The body of an analytical balance's weighing cell passes the pan's force to a coil, without friction and wherever the load stands on the pan. Datum: the pan's axis and the base's seat. Pan and load give 4.1 N, overload 21 N; 320 g may stand 45 mm off centre.

The pan shaft has an M4 stud and seats 46 mm up. Four M4 screws hold from below, 66 and 76 mm behind the axis and 9 mm to each side, with 3 mm dowels at 64 and 78 mm on the centre line. The coil acts 104 mm behind the axis and can change its force by 0.3 N; its magnet, 44 mm across, has its underside 6 mm up. A 4 mm tube centres the magnet, and two M3 screws hold it from below, one 9.5 mm to the right of its centre and 16.5 mm behind, the other opposite. An arm carries the coil: its two blades, 1.5 mm thick and 30 mm apart, reach forward along the block's sides, each with M3 screws 35 and 42 mm behind the axis and 3 mm dowels at 29 and 48 mm, all 22.5 mm up. A light beam crosses 131.5 mm behind, 38.75 mm up, between two cans 4.7 mm across; their board lies 44 mm up, on M3 screws 137.5 mm behind and 9 mm to each side. A hood leaves 49 mm of height, 41 mm to each side, and from 16 mm ahead to 143 mm behind. 3,000 a year.

Full load is 3.14 N and the coil has 0.3 N, so a lever of at least 10.5 to 1 is needed. The link pulls 7 mm from the fulcrum and the coil 83 mm from it: 11.9 to 1, or 0.265 N.

Friction rules out bearings, and clamped strips creep, so pillar, guides, link, lever and fixed end are one piece of 7075-T6, 30 mm wide, joined by leaves 0.1 mm thick. It is milled and tapped while solid, stress-relieved, then parted by wire erosion, which hardly pushes on the leaves.

Two guides 41 mm apart take the off-centre load. The link pulls 14 mm behind the pan's axis, so a load 45 mm ahead of the axis has an arm of 59 mm: 3.14 × 59 / 41 = 4.5 N in each, and the pan's own weight adds 0.3 N. The upper one hangs on two tongues that screws can press down, to trim it parallel. The link's leaves are narrowed to 3 mm; 21 N gives 70 MPa. Cuts 0.3 mm wide catch the lever's nose in a knock.

Behind, a low shelf carries the magnet, and a fork holds the light sensor with its beam drilled through the metal.

The model, in FreeCAD:

```python
"""Cell block. The pan's axis is x = y = 0, y runs to the rear, and the base's seat is at z = 20."""

import math

import FreeCAD as App
import Part
from FreeCAD import Vector

CELL_W, CELL_FRONT, CELL_REAR, CELL_LOW, CELL_TOP = 30, -8, 141, 20, 66
FIXED_END, SHELF, PEDESTAL_Y, PEDESTAL = 81, 26, 128, 64
HINGE, NOTCH, SLOT, LEAF_L, KNOCK_GAP = 0.1, 4, 2, 4, 0.3
GUIDE_Y, GUIDE_Z, LINK_Y, LINK_LOW = (11, 57), (22.5, 63.5), 14, 33.5
FULCRUM = (21, 46)  # the lever hangs from it, level with its centre of mass, so that tilt doesn't move the zero
LEVER_LOW, LEVER_TOP, LEVER_END, TONGUE_LOW, TONGUE_NECK = 36.8, 48, 53, 55, 75  # middles of the slots round lever and tongues
LINK_SIDE = HINGE / 2 + SLOT
LEAVES = [(LINK_Y, LINK_LOW), (LINK_Y, FULCRUM[1]), FULCRUM]
CELL_SLOTS = [((11, 60), (58, 60), SLOT), ((11, 26), (58, 26), SLOT),  # free the guides
              ((LINK_Y - LINK_SIDE + 0.5, LINK_LOW), (LINK_Y - LINK_SIDE + 0.5, FULCRUM[1]), 1),  # free the link
              ((LINK_Y + LINK_SIDE - 0.5, 26), (LINK_Y + LINK_SIDE - 0.5, FULCRUM[1]), 1),
              ((LINK_Y + LINK_SIDE + 0.2, LEVER_LOW), (LEVER_END, LEVER_LOW), SLOT), ((LEVER_END, LEVER_LOW), (LEVER_END, LEVER_TOP), SLOT),  # free the lever
              ((FULCRUM[0] + (HINGE + SLOT) / 2, LEVER_TOP), (LEVER_END, LEVER_TOP), SLOT),
              ((58, 60), (58, TONGUE_LOW), SLOT), ((58, TONGUE_LOW), (TONGUE_NECK, TONGUE_LOW), SLOT),  # leave the tongues that carry the upper guide on necks
              ((TONGUE_NECK, TONGUE_LOW), (TONGUE_NECK, 62), SLOT),
              ((1.5, 31), (1.5, 45), 11)]  # lightens the pillar
CELL_SLOTS += [((y + s * (HINGE + SLOT) / 2, z - LEAF_L / 2), (y + s * (HINGE + SLOT) / 2, z + LEAF_L / 2), SLOT) for y, z in LEAVES for s in (-1, 1)]
CELL_SLOTS += [((y, FULCRUM[1]), (y, 60), KNOCK_GAP) for y in (LINK_Y - LINK_SIDE + KNOCK_GAP / 2, FULCRUM[0] - LINK_SIDE + KNOCK_GAP / 2)]
WAIST = (5, 12)  # blind holes from both sides narrow the link's leaves to 3
SPLIT = 6  # milled slots (from, to, floor) part the fulcrum into two strips, the left tongue from the right, and the sensor's fork
SPLITS = [((-9.5, FULCRUM[0] + 2.2), (9.5, FULCRUM[0] + 2.2), FULCRUM[1] - 3.5), ((0, FIXED_END + 4), (0, GUIDE_Y[1] - 2), TONGUE_LOW), ((0, CELL_REAR + 4), (0, PEDESTAL_Y - 4), 55)]
FLANK, FLANK_LOW, FLANK_R = 14, 35, 9  # the fixed end is narrowed where the arm passes
TONGUE_RISE = 0.02  # the hinge is cut so much too high
CORNER_SCREWS, CORNER_SEAT, CORNER_TAP = [(-8.5, 65), (8.5, 65)], 58, 44
GUIDE_HINGES = [(y, GUIDE_Z[0]) for y in GUIDE_Y] + [(GUIDE_Y[0], GUIDE_Z[1]), (GUIDE_Y[1], GUIDE_Z[1] + TONGUE_RISE)]
CELL_NOTCHES = [(y, z + s * (NOTCH + HINGE) / 2) for y, z in GUIDE_HINGES for s in (-1, 1)]
CELL_SCREWS, CELL_DOWELS = [(x, y) for x in (-9, 9) for y in (66, 76)], [(0, 64), (0, 78)]
DOWEL_TIGHT = 2.98
DOWEL_FREE = 3.02
DOWEL_HOLE = 9
ARM_SCREWS, ARM_DOWELS = [(35, 42.5), (42, 42.5)], [(29, 42.5), (48, 42.5)]
ARM_T = 1.5
ARM_Z = 58
MAGNET_Y = 104
TUBE_SEAT = 4.03
YOKE_HOLES = [(s * 19 * math.sin(math.radians(30)), t * 19 * math.cos(math.radians(30))) for s in (-1, 1) for t in (-1, 1)]
BEAM = (131.5, ARM_Z + ARM_T / 2)
BEAM_D = 2.5
CAN_SEAT = (4.8, 7)
SENSOR_SCREWS = [(-9, 137.5), (9, 137.5)]


def pin(at, d, z0, z1):
    """A round boss or hole, d across, from z0 to z1."""
    return Part.makeCylinder(d / 2, abs(z1 - z0), Vector(*at, z0), Vector(0, 0, 1 if z1 > z0 else -1))


def turned(profile):
    """A closed (r, z) profile revolved about z."""
    points = [Vector(r, 0, z) for r, z in profile]
    face = Part.Face(Part.makePolygon(points + points[:1]))
    return face.revolve(Vector(0, 0, 0), Vector(0, 0, 1), 360)


def slot(a, b, width):
    """A face in XY with round ends about a and b."""
    a, b = Vector(*a, 0), Vector(*b, 0)
    end = (b - a).normalize() * (width / 2)
    side = Vector(-end.y, end.x, 0)
    return Part.Face(Part.Wire([
        Part.LineSegment(a - side, b - side).toShape(),
        Part.Arc(b - side, b + end, b + side).toShape(),
        Part.LineSegment(b + side, a + side).toShape(),
        Part.Arc(a + side, a - end, a - side).toShape(),
    ]))


def rounded_square(at, size, r):
    """A face in XY, centred on at."""
    h, c, m = size / 2, size / 2 - r, r * math.sqrt(0.5)
    edges = []
    for angle in (0, 90, 180, 270):
        turn = App.Rotation(Vector(0, 0, 1), angle)
        p = [Vector(*at, 0) + turn.multVec(Vector(x, y, 0)) for x, y in ((-c, -h), (c, -h), (c + m, -c - m), (h, -c))]
        edges += [Part.LineSegment(p[0], p[1]).toShape(), Part.Arc(p[1], p[2], p[3]).toShape()]
    return Part.Face(Part.Wire(edges))


YOKE_SCREWS = [(x, MAGNET_Y + y) for x, y in YOKE_HOLES if x * y > 0]


def cell_cuts():
    return [slot(a, b, width) for a, b, width in CELL_SLOTS] + [rounded_square(at, NOTCH, 1) for at in CELL_NOTCHES]


def on_sides(places):
    """Places (y, z) on the block's left and right faces, with z pointing out."""
    return [App.Placement(Vector(s * CELL_W / 2, y, z), App.Rotation(Vector(0, s, 0), Vector(0, 0, 1), Vector(s, 0, 0)))
            for s in (-1, 1) for y, z in places]


def make_cell_block():
    """Pillar, two guides, link, lever and fixed end, parted by slots and joined by leaf hinges."""
    # the side view is drawn in XY, then turned so that x, y, z become y, z, x
    points = [Vector(y, z, 0) for y, z in (
        (CELL_FRONT, CELL_LOW), (CELL_REAR, CELL_LOW), (CELL_REAR, PEDESTAL), (PEDESTAL_Y, PEDESTAL), (PEDESTAL_Y, SHELF),
        (FIXED_END, SHELF), (FIXED_END, CELL_TOP), (CELL_FRONT, CELL_TOP))]
    profile = Part.Face(Part.makePolygon(points + points[:1])).cut(cell_cuts())
    block = profile.translated(Vector(0, 0, -CELL_W / 2)).extrude(Vector(0, 0, CELL_W))
    block = block.rotated(Vector(0, 0, 0), Vector(1, 1, 1), 120).removeSplitter()

    milled = [slot(a, b, SPLIT).translated(Vector(0, 0, floor)).extrude(Vector(0, 0, CELL_TOP - floor)) for a, b, floor in SPLITS]
    for x in (-FLANK - FLANK_R, FLANK + FLANK_R):
        flank = slot((x, FIXED_END), (x, LEVER_END + 1), 2 * FLANK_R)
        milled.append(flank.translated(Vector(0, 0, FLANK_LOW)).extrude(Vector(0, 0, CELL_TOP - FLANK_LOW)))
    block = block.cut(milled)

    holes = [pin(at, 4, CELL_LOW, CELL_LOW + 10) for at in CELL_SCREWS] + [pin(at, 3.3, CELL_LOW, CELL_LOW + 12) for at in CELL_SCREWS]  # M4
    holes += [pin((0, 0), 4, CELL_TOP, CELL_TOP - 10), pin((0, 0), 3.3, CELL_TOP, CELL_TOP - 12)]  # M4
    holes += [pin(at, d, CELL_TOP, z) for at in CORNER_SCREWS for d, z in ((SPLIT, CORNER_SEAT), (3.4, TONGUE_LOW), (3, CORNER_TAP), (2.5, CORNER_TAP - 2))]  # M3
    holes += [pin(at, 3.4, CELL_LOW, SHELF) for at in YOKE_SCREWS] + [pin((0, MAGNET_Y), TUBE_SEAT, CELL_LOW, SHELF)]
    holes += [pin(at, d, PEDESTAL, PEDESTAL - h) for at in SENSOR_SCREWS for d, h in ((3, 8), (2.5, 10))]  # M3
    holes += [pin(at, DOWEL_TIGHT, CELL_LOW, CELL_LOW + DOWEL_HOLE) for at in CELL_DOWELS]
    for places, d, depth in ((ARM_SCREWS, 3, 8), (ARM_SCREWS, 2.5, 10), (ARM_DOWELS, DOWEL_FREE, DOWEL_HOLE), ([BEAM], BEAM_D, CELL_W / 2)):
        holes += [pin((0, 0), d, 0, -depth).transformed(side.toMatrix()) for side in on_sides(places)]
    for places, (d, depth) in ((LEAVES[:2], WAIST), ([BEAM], CAN_SEAT)):
        holes += [turned([(0, -depth - 0.3 * d), (d / 2, -depth), (d / 2, 0), (0, 0)]).transformed(side.toMatrix()) for side in on_sides(places)]
    return block.cut(holes).removeSplitter()


result = make_cell_block()
Part.show(result)
```
